- In a robot's hollow roll axis, it keeps a 20 mm torch cable apart from five thin motor and earth leads.
- It goes inside a guide tube of 41 mm bore. Datum: the front face of that tube's flange, 61.5 mm across, with three M3 screw holes on a 55 mm circle (−90°, 30°, 150°).
- From 111 to 116 mm behind the datum the guide tube narrows to 31.1 mm, with a 6 mm notch for each lead, open to the bore.
- The leads, up to 4.5 mm thick, lie on an 18 mm radius at 48°, 76°, 104°, 132° and 190°. They are in place first, with plugs on their ends that won't pass a closed hole of their size.
- Behind the guide tube the leads coil round the axis, from 138 to 188 mm behind the datum.
- The guide tube rolls ±180°, and this part and the leads inside roll with it; the rear ends of the coil and of the torch cable are held still. The torch cable rubs and gets warm.
- 300 a year.

The tube must slide in last, between leads that are already laid. It is therefore 31 mm outside, to enter the guide tube's 31.1 mm neck, and leaves a 5 mm gap for 4.5 mm leads. A 28 mm bore gives the torch cable 4 mm all round and leaves a 1.5 mm wall, enough for a part that only separates.

Acetal slides well against cable jackets and needs no coating. It is turned from hollow bar.

The tube reaches 174 mm back from the flange, into the coil, so the leads are still kept off the torch cable where they bend in. Both mouths are flared. At the rear the flare leaves an end face of only 0.7 mm. Its outside edge is pushed past the leads and ends up inside their coil, where a sharp corner could cut their jackets: it is rounded by 0.4 mm, which leaves 0.3 mm of the face flat.

The 4 mm flange matches the guide tube's and shares its three screws. Its five slots, 6 mm wide, are open to the rim: the leads drop in sideways and their plugs never have to pass through.

The part in CadQuery (millimetres):

```python
"""Shield tube."""

import math
import cadquery as cq

THIN_STOCK = 2
LEAD = 0.5
CLEAR = 3.4  # for M3 screws

ROOT_WALL = 264
ROOT_FACE = ROOT_WALL - THIN_STOCK
GUIDE_FLANGE = (61.5, 4)
GUIDE_PCD = 55
SHIELD, SHIELD_BORE, SHIELD_X = 31, 28, 92  # an inner tube parts the torch cable from the wrist's leads
SHIELD_ROUND = 0.4  # on the rear end's outside edge, which is pushed past the leads and ends up inside their coil
LEAD_R, LEAD_WAY, LEAD_ANGLES = 18, 6, (104, 48, 76, 132, 190)  # the leads lie between the two tubes, and turn with them

SHIELD_END = SHIELD_X - ROOT_FACE - GUIDE_FLANGE[1]

flange_r, flange_top = GUIDE_FLANGE[0] / 2, GUIDE_FLANGE[1]
tube_r, bore_r = SHIELD / 2, SHIELD_BORE / 2
mouth_r = bore_r + 0.8  # the bore flares to this at both ends
flare = math.hypot(0.8, flange_top - 1)

# tube and flange, revolved about z
part = (
    cq.Workplane("XZ")
    .moveTo(mouth_r, SHIELD_END)
    .lineTo(tube_r - SHIELD_ROUND, SHIELD_END)
    .tangentArcPoint((tube_r, SHIELD_END + SHIELD_ROUND), relative=False)
    .lineTo(tube_r, 0)
    .lineTo(flange_r - LEAD, 0)
    .lineTo(flange_r, LEAD)
    .lineTo(flange_r, flange_top - LEAD)
    .lineTo(flange_r - LEAD, flange_top)
    .lineTo(mouth_r + LEAD, flange_top)
    .lineTo(mouth_r - LEAD * 0.8 / flare, flange_top - LEAD * (flange_top - 1) / flare)
    .lineTo(bore_r, 1)
    .lineTo(bore_r, SHIELD_END + 3)
    .close()
    .revolve(360, (0, 0), (0, 1))
)

# screws
part = (
    part.faces(">Z")
    .workplane(origin=(0, 0, 0))
    .polarArray(GUIDE_PCD / 2, -90, 360, 3)
    .hole(CLEAR)
)

# lead slots, open at the flange's rim
slot_start, slot_end = LEAD_R + 0.6, flange_r + 3
lead_slot = (
    cq.Workplane("XY", origin=(0, 0, -0.5))
    .center((slot_start + slot_end) / 2, 0)
    .slot2D(slot_end - slot_start + LEAD_WAY, LEAD_WAY)
    .extrude(flange_top + 0.5)
)
for angle in LEAD_ANGLES:
    part = part.cut(lead_slot.rotate((0, 0, 0), (0, 0, 1), angle))

result = part
```
